A toy robot stands on rigid legs, and this body-side half of the left thigh joins the torso to the shin. Taking the knee axis and the thigh's flat seam as datum, the torso's square peg, 13.46 mm wide and tapering 1 degree a side, enters from the body side 36 mm behind and 29 mm above the knee, from 17.8 to 12.5 mm off the seam, and a 2.6 mm screw from inside the thigh draws it in. The knee takes a 6 mm pin that snaps behind a face 8.5 mm off the seam, inside a shin that leaves 12.65 mm; a strut leaning 20 degrees forward has a lug, 6.7 x 3.2 mm, centred 64 mm behind and 16 mm below the knee, that reaches 5.8 mm from the seam; and the outer half is screwed on at (15, 18) and (55, 16) mm behind and above. A child's push puts 0.8 N m on the hip and 10 N on the strut. Yearly need: 50,000.

The hip decides this part. Its 0.8 N m would work a plain round joint loose, so the peg meets a square tapered socket, 13.4 mm at its mouth. The screw pulls the two together until no play is left. The socket stands 5.3 mm proud of the thigh's flat side, and its 16.7 mm square face bears against the torso. Across half that face, 8.35 mm, the screw holds about 0.8 / 0.00835 = 96 N.

The half is moulded in ABS and parted at the seam, with 1.6 mm walls. At the knee a 9 mm boss makes the skin 4 mm thick, which gives the pin its length of bearing and the face to snap behind. The flat side stays 12.5 mm from the seam, so it slips into the shin.

A half-round tube closes round the strut's end, and its lug sits in a 7 x 3.6 mm window. Two screw tubes run 3.5 mm past the seam: their floors meet the outer half's bosses at 2.5 mm, and their rims reach 1 mm further, round the bosses.

The part in build123d (millimetres):

```python
"""Left inner thigh. x runs backward and y up, with the knee's axis at (-42, 117); the seam is z = 0, and the body side lies toward -z."""

import functools
import math
from build123d import *

WALL = 1.6
DRAFT = 1.5
PLAY = 0.15
PEG = 3.3
PEG_DEPTH = 4.2
COLLAR = 6.4
PILOT, CLEAR, BOSS, WELL, FLOOR = 2.1, 2.9, 5.2, 5.6, 1.6  # for 2.6 mm tapping screws
SEAM_Y = -6
KNEE = (-42, 117)
HIP = (SEAM_Y, 146)
THIGH_SCREWS = {(-27, 135): 2.5, (13, 133): 2.5}
THIGH_PEGS = [(-18, 137), (3, 147)]
STRUT_GAP = (19, 46)
STRUT_LUGS = (11.5, 54)
KNEE_PIN = 6
SOCKET = 13.4
PLUG_REACH = 5.3
THIGH = ([(2, 170, 3), (-25, 160, 14), (-39, 140, 6), (-40, 127, 3), (-51, 123, 5), (-49, 108.5, 5), (-30, 111, 6), (6, 115, 14), (25, 131, 8), (18, 154, 8)],
         (9, None, 1), (12.5, 2.2, 0.8))
STRUT_FOOT, STRUT_LEAN, STRUT_TUBE = (40.5, 50), 20, 6


def lean(depth, degrees=DRAFT):
    return abs(depth) * math.tan(math.radians(degrees))


def inset(outline, by):
    """The outline with each side moved inward, and its roundings to match."""
    p = [Vector(q[0], q[1]) for q in outline]
    turn = math.copysign(1, sum(a.cross(b).Z for a, b in zip(p, p[1:] + p[:1])))
    out = []
    for i, q in enumerate(outline):
        a, b = (Vector(0, 0, turn).cross(v).normalized() for v in (p[i] - p[i - 1], p[(i + 1) % len(p)] - p[i]))
        moved = p[i] + (a + b) * (by / (1 + a.dot(b)))
        out.append((moved.X, moved.Y, *(r and max(r - by * a.cross(b).Z * turn / (1 + a.dot(b)), 0.3) for r in q[2:])))
    return out


def share(rounding, side):
    """The part of a side that a corner's rounding takes: half at most, and no sliver is left."""
    return rounding / side if rounding < 0.45 * side else 0.5


def shares(outline):
    return [tuple(share(q[2], math.dist(q[:2], o[:2])) if len(q) > 2 else 0 for o in (outline[i - 1], outline[(i + 1) % len(outline)])) for i, q in enumerate(outline)]


def spans(points, cuts, closed=True):
    """Control points of the lines and corner curves along a polygon."""
    out = []
    for i, (p, (before, after)) in enumerate(zip(points, cuts)):
        k = (i + 1) % len(points)
        start = p + (points[k] - p) * after
        if before and after:
            out.append([p + (points[i - 1] - p) * before, p, start])
        if (closed or k) and after + cuts[k][0] < 0.999:
            out.append([start, points[k] + (p - points[k]) * cuts[k][0]])
    return out


def patched(rings, cuts, rounds):
    """A solid through rings of points, with rounded corners along and between the rings."""
    faces, columns = [], list(zip(*(spans(ring, cuts) for ring in rings)))
    for column in columns:
        rails = [spans(list(rail), rounds, closed=False) for rail in zip(*column)]
        for net in zip(*rails):
            corners = [net[0][0], net[0][-1], net[-1][-1], net[-1][0]]
            flat = len(net) == len(net[0]) == 2 and abs((corners[1] - corners[0]).cross(corners[2] - corners[0]).normalized().dot(corners[3] - corners[0])) < 1e-9
            faces.append(Face(Wire.make_polygon(corners)) if flat else Face.make_bezier_surface([list(rail) for rail in net]))
    for end in (0, -1):
        faces.append(Face(Wire([Edge.make_bezier(*c[end]) if len(c[end]) > 2 else Edge.make_line(*c[end]) for c in columns])))
    return Solid(Shell(faces))


def pillow(form, wall=0.0):
    """A sculpted half on z = 0; with wall, the room that far inside it, which reaches 1 below the seam."""
    outline, rings, radii = form[0], [[Vector(x, y) for x, y, _ in form[0]]], []
    for height, shape, radius in form[1:]:
        below = [(p.X, p.Y) for p in rings[-1]]
        heights = lambda flat: [height(*q[:2]) for q in flat] if callable(height) else height if isinstance(height, tuple) else [height] * len(flat)
        if shape is None:
            shape = [inset(below, lean(h - p.Z))[i] for i, (h, p) in enumerate(zip(heights(below), rings[-1]))]
        elif not isinstance(shape, list):
            shape = inset(below, shape)
        rings.append([Vector(q[0], q[1], h) for q, h in zip(shape, heights(shape))])
        radii.append(radius)
    top = height if callable(height) else lambda x, y: height
    if wall:
        n = len(outline)
        turn = math.copysign(1, sum(a.cross(b).Z for a, b in zip(rings[0], rings[0][1:] + rings[0][:1])))
        facets = [[(b[(i + 1) % n] - a[i]).cross(b[i] - a[(i + 1) % n]).normalized() * turn for i in range(n)] for a, b in zip(rings, rings[1:])]
        facets.append([Vector(top(0, 0) - top(1, 0), top(0, 0) - top(0, 1), 1).normalized()] * n)
        moved = []
        for k, ring in enumerate(rings):
            moved.append([])
            for i, p in enumerate(ring):
                normals = [f[j] for f in facets[max(k - 1, 0):k + 1] for j in (i - 1, i)]
                a, b, c = (sum((m * m.dot(e) for m in normals), e * 0.04) for e in (Vector(1, 0, 0), Vector(0, 1, 0), Vector(0, 0, 1)))
                pull = sum(normals, Vector()) * (-1.01 * wall / a.dot(b.cross(c)))
                moved[-1].append(p + Vector(pull.dot(b.cross(c)), pull.dot(c.cross(a)), pull.dot(a.cross(b))))
        rings = moved
        rings[0] = [Vector(x, y, -1) for x, y, _ in inset(outline, wall - lean(1))]
        rings[1] = [Vector(*inset(outline, wall + lean(p.Z))[i][:2], p.Z) if form[1][1] is None else p for i, p in enumerate(rings[1])]
    crown = lambda x, y: Vector(x, y, top(x, y) - wall)
    rings[-1] = [crown(p.X, p.Y) for p in rings[-1]]
    middle = sum(rings[-1], Vector()) / len(outline)
    reach = min(radii[-1] / (sum((p - middle).length for p in rings[-1]) / len(outline)), 0.6)
    rings.append([p + (middle - p) * reach for p in rings[-1]] if len(outline) < 5 or len(form) > 3 else [crown(x, y) for x, y in inset([(p.X, p.Y) for p in rings[-1]], min(radii[-1], 1))])
    gaps = [sum((p - q).length for p, q in zip(a, b)) / len(a) for a, b in zip(rings, rings[1:])]
    rounds = [(0, 0), *((share(r, a), share(r, b)) for r, a, b in zip(radii, gaps, gaps[1:])), (0, 0)]
    rounds[-2] = (rounds[-2][0], 1)
    return patched(rings, shares(outline), rounds)


def slab(outline, z0, z1, draft=DRAFT):
    """The outline on z0, drawn to z1 and narrowing on the way."""
    rings = [[Vector(q[0], q[1], z) for q in shape] for z, shape in ((z0, outline), (z1, inset(outline, math.copysign(lean(z1 - z0, abs(draft)), draft))))]
    return patched(rings, shares(outline), [(0, 0), (0, 0)])


def oblong(x, y, width, height, rounding=0.0):
    return [(x + i * width / 2, y + j * height / 2, rounding) for i, j in ((-1, -1), (1, -1), (1, 1), (-1, 1))]


def post(at, d, z0, z1, draft=1.0):
    """A round post or hole of diameter d on z0, narrowing toward z1."""
    base, height = Plane((*at, z0), x_dir=(0.6, 0.8, 0), z_dir=(0, 0, z1 - z0)), abs(z1 - z0)
    return Solid.make_cone(d / 2, d / 2 - height * math.tan(math.radians(draft)), height, base) if draft else Solid.make_cylinder(d / 2, height, base)


def turned(profile, at=Plane.XY):
    """A profile of (radius, height, rounding) turned about the plane's normal."""
    points = [at.from_local_coords((0, -q[0], q[1])) for q in profile]
    edges = [Edge.make_bezier(*s) if len(s) > 2 else Edge.make_line(*s) for s in spans(points, shares(profile))]
    return Solid.revolve(Face(Wire(edges)), 360, Axis(at.origin, at.z_dir))


def union(first, *others):
    return first.fuse(*others) if others else first


def along_x(y=0.0, z=0.0):
    return Plane((0, y, z), x_dir=(0, 1, 0), z_dir=(1, 0, 0))


def rod(radius, start, end, at):
    return turned([(0, start), (radius, start), (radius, end), (0, end)], at)


def half_rod(radius, start, end, y=0.0, z=0.0):
    """The part above z of a round bar along x that lies on the seam, with drafted ends."""
    return rod(radius, start - 1, end + 1, along_x(y)) & slab(oblong((start + end) / 2, y, end - start, 2 * radius + 4), z, radius + 1, 1)


def polygon(at, across_flats, sides=6):
    r = across_flats / 2 / math.cos(math.pi / sides)
    return [(at[0] + r * math.sin(2 * math.pi * k / sides), at[1] - r * math.cos(2 * math.pi * k / sides), 0) for k in range(sides)]


def skin(form, at):
    """The height of a form's skin over that place."""
    return max(p.Z for p, _ in form.find_intersection_points(Axis((*at, -5), (0, 0, 1))))


def cut(*shapes):
    add(shapes, mode=Mode.SUBTRACT, clean=False)


def join(*shapes):
    add(shapes, clean=False)


def hollow(room, *standing):
    """Takes the room out of the piece, and leaves the bosses and ribs that stand in it."""
    cut(room.cut(*standing))


def bosses(screws):
    return [post(at, BOSS, z, 45, -0.7) for at, z in screws.items()]


def pilots(screws, form):
    return [post(at, PILOT, z - 0.5, max(z + 7.4, skin(form, at) - 3), 0.5) for at, z in screws.items()]


def tubes(screws):
    return [post(at, WELL + 2.4, -z - 1, 45, -0.6) for at, z in screws.items()]


def screw_wells(screws):
    """Runs the tubes on past the seam to their bosses, and opens them for screw and driver."""
    join(*(post(at, WELL + 2.4, -z - 1, 0, -0.6) for at, z in screws.items()))
    cut(*(post(at, WELL, FLOOR - z, 50, -0.6) for at, z in screws.items()), *(post(at, BOSS + 2 * PLAY, -z, -z - 1.5, -8) for at, z in screws.items()))
    cut(*(post(at, CLEAR, -z - 0.5, FLOOR + 0.5 - z, 0) for at, z in screws.items()))


def collars(places, form):
    return [post(at, COLLAR, skin(form, at) - PEG_DEPTH, 45, -1) for at in places]


def peg_holes(places, form):
    return [slab(polygon(at, PEG, 8), skin(form, at) - PEG_DEPTH - 2, 45, 0) for at in places]


def taper_socket(at, mouth, floor):
    """The square taper that takes a plug, with its lead-in."""
    way = math.copysign(1, floor - mouth)
    return [slab(oblong(*at, SOCKET, SOCKET, 0.8), mouth, floor, 1), slab(oblong(*at, SOCKET + 1, SOCKET + 1, 1.3), mouth - 0.1 * way, mouth + 0.5 * way, 45)]


STRUT_PLACE = Pos(*STRUT_FOOT) * Rot(0, 0, 90 + STRUT_LEAN)


@functools.cache
def thigh_form(wall=0.0):
    return union(pillow(THIGH, wall), STRUT_PLACE * half_rod(STRUT_TUBE - wall, STRUT_GAP[1] - bool(wall), 79, z=-bool(wall)))


def strut_window(along):
    return STRUT_PLACE * slab(oblong(along, 0, 7, 3.6), 2, 8, 0)


@functools.cache
def thigh(side):
    form, top = thigh_form(), THIGH[-1][0]
    inside = [*bosses(THIGH_SCREWS), *collars(THIGH_PEGS, form)] if side == "outer" else tubes(THIGH_SCREWS)
    with BuildPart() as piece:
        join(form)
        hollow(thigh_form(WALL), post(KNEE, KNEE_PIN + 3, top - 4, 20, -1), *inside)
        cut(post(KNEE, KNEE_PIN, 5, 20, 0), strut_window(STRUT_LUGS[1]))
        if side == "outer":
            cut(*pilots(THIGH_SCREWS, form), *peg_holes(THIGH_PEGS, form))
        else:
            screw_wells(THIGH_SCREWS)
            join(slab(oblong(*HIP, SOCKET + 3.6, SOCKET + 3.6, 2.5), top - 0.5, top + PLUG_REACH))  # the hip's socket
            cut(*taper_socket(HIP, top + PLUG_REACH, top), post(HIP, CLEAR, 8, top + 1, 0))
    return piece.part


shape = thigh("inner")
about = Plane.XY

with BuildPart() as piece:
    join(shape.mirror(about))

result = piece.part
```
